Please draw up the lower half of a motor's terminal box, closed to IP54 against coolant splash. 12,000 a year.

Origin: centre of the underside; x towards the motor's output, z away from the motor.

- **Below:** a gasket, 54 x 59 mm. M4 screws pass at (±21, ±21), (22, -4) and (-9, ±24.5). A rubber bush at (-14, 0) brings the leads in; the box must press on its 17 mm shoulder round a 12 mm neck.
- **Front wall, x = 34:** an M20 gland at y = 11, z = 18, with a hexagon 25 mm across flats. A grommet for a 16 mm hole, with a 0.8 mm groove, at y = -15.5, z = 18.
- **Lid:** it presses a sponge gasket on a joint that slants from z = 8.3 at x = -30 to z = 33.3 at x = 29, and runs level beyond. M3 screws at (±39, 0).
- **Inside:** a terminal board from x = -21.5 to 3.5, its top at z = 17.8.

A bracket stands at x = -46.5.

I draw the box in one piece from 0.8 mm DC01 sheet, so there is no seam to leak and the grommet fits the wall. It measures 68 x 70 mm outside. The upright corners have a 9 mm radius and the floor's edge 5 mm, which lets the sheet flow into the deep front end. All holes are pierced after drawing, so they stay round and in place. Paint protects the steel.

The high front wall takes the gland, whose hexagon reaches at most 18 + 14.4 = 32.4 mm. At the back the joint drops below the top of the terminal board, so the rear terminals can be reached from the side.

A rim 3.5 mm wide turns outwards and carries the lid's gasket. At both ends it bulges by about 6 mm to surround the lid screws, which keeps them outside the sealed space. Their 4.2 mm holes take clinch nuts, as 0.8 mm sheet is too thin for M3 threads. The lead hole is 12 mm, so the floor presses on the bush's shoulder.

CAD program (build123d, mm):

```python
"""Terminal box."""

from functools import cache
from math import atan, tan
from build123d import *

M4_CLEAR = 4.5
SHEET = 0.8
BOX_L = 68
BOX_W = 70
BOX_CORNER = 9
BOX_EDGE = 5
DRAW_R = 1.6
SPLIT_LOW = (-30, 7.5)
SPLIT_HIGH = (29, 32.5)
RIM_W = 3.5
RIM_BOW = 7
LID_H = 42.2
LID_SCREW_X = 39
CLINCH_HOLE = 4.2
LID_SCREWS = [(-LID_SCREW_X, 0, SPLIT_LOW[1]), (LID_SCREW_X, 0, SPLIT_HIGH[1])]
GLAND_Y, GLAND_HOLE, GROMMET_Y, GROMMET_HOLE, ENTRY_Z = 11, 20.5, -15.5, 16, 18
BOX_SCREWS, EARTH = [(x, y) for x in (-21, 21) for y in (-21, 21)], (22, -4)
LEAD_X = -14
LEAD_HOLE = 12
BLOCK_X = -9
EAR_Y = 24.5
BLOCK_SCREWS = [(BLOCK_X, -EAR_Y), (BLOCK_X, EAR_Y)]
SEAT_HOLES = [*BOX_SCREWS, EARTH, *BLOCK_SCREWS]


def rounded(outline):
    with BuildSketch() as face:
        with BuildLine():
            Polyline(*[p[:2] for p in outline], close=True)
        make_face()
        for x, y, radius in (p for p in outline if len(p) == 3):
            fillet(face.vertices().sort_by_distance((x, y))[0], radius)
    return face.sketch


SPLIT_SLOPE = atan((SPLIT_HIGH[1] - SPLIT_LOW[1]) / (SPLIT_HIGH[0] - SPLIT_LOW[0]))
KNEE_R = 8


def under_split(lift):
    """All that lies under the slanted joint of box and lid; lift counts from the underside of the box's rim."""
    (x0, z0), (x1, z1) = ((x - lift * tan(SPLIT_SLOPE / 2), z + lift) for x, z in (SPLIT_LOW, SPLIT_HIGH))
    far = 1.5 * BOX_L
    with BuildPart() as solid:
        with BuildSketch(Plane.XZ):
            add(rounded([(-far, -10), (far, -10), (far, z1), (x1, z1, KNEE_R + lift), (x0, z0, KNEE_R - lift), (-far, z0)]))
        extrude(amount=far, both=True)
    return solid.part


def rim_outline(grow=0):
    x, y, r = BOX_L / 2 + RIM_W + grow, BOX_W / 2 + RIM_W + grow, BOX_CORNER + RIM_W + grow
    return [(x, -y, r), (x + RIM_BOW, 0, 40), (x, y, r), (-x, y, r), (-x - RIM_BOW, 0, 40), (-x, -y, r)]


def rim_prism(grow=0):
    with BuildPart() as prism:
        with BuildSketch():
            add(rounded(rim_outline(grow)))
        extrude(amount=BOX_L, both=True)
    return prism.part


@cache
def box_die(inset):
    """The room under and round the box's outside, or round a face that lies further in."""
    with BuildPart() as cup:
        with BuildSketch(Plane.XY.offset(inset)):
            RectangleRounded(BOX_L - 2 * inset, BOX_W - 2 * inset, BOX_CORNER - inset)
        extrude(amount=LID_H)
        fillet(cup.faces().sort_by(Axis.Z)[0].edges(), BOX_EDGE - inset)
    with BuildPart() as die:
        add(under_split(inset))
        add(cup.part, mode=Mode.SUBTRACT)
        fillet(die.edges(Select.NEW), DRAW_R + inset)
    return die.part


def entry(y):
    return Location(Plane((BOX_L / 2, y, ENTRY_Z), x_dir=(0, 1, 0), z_dir=(1, 0, 0)))


with BuildPart() as box:
    add(box_die(SHEET))
    add(rim_prism(), mode=Mode.INTERSECT)
    add(box_die(0), mode=Mode.SUBTRACT)
    with Locations(SEAT_HOLES):
        Hole(M4_CLEAR / 2)
    with Locations((LEAD_X, 0)):
        Hole(LEAD_HOLE / 2)
    with Locations(LID_SCREWS):
        Hole(CLINCH_HOLE / 2)
    for y, d in ((GLAND_Y, GLAND_HOLE), (GROMMET_Y, GROMMET_HOLE)):
        with Locations(entry(y)):
            Hole(d / 2, 2)

result = box.part
```
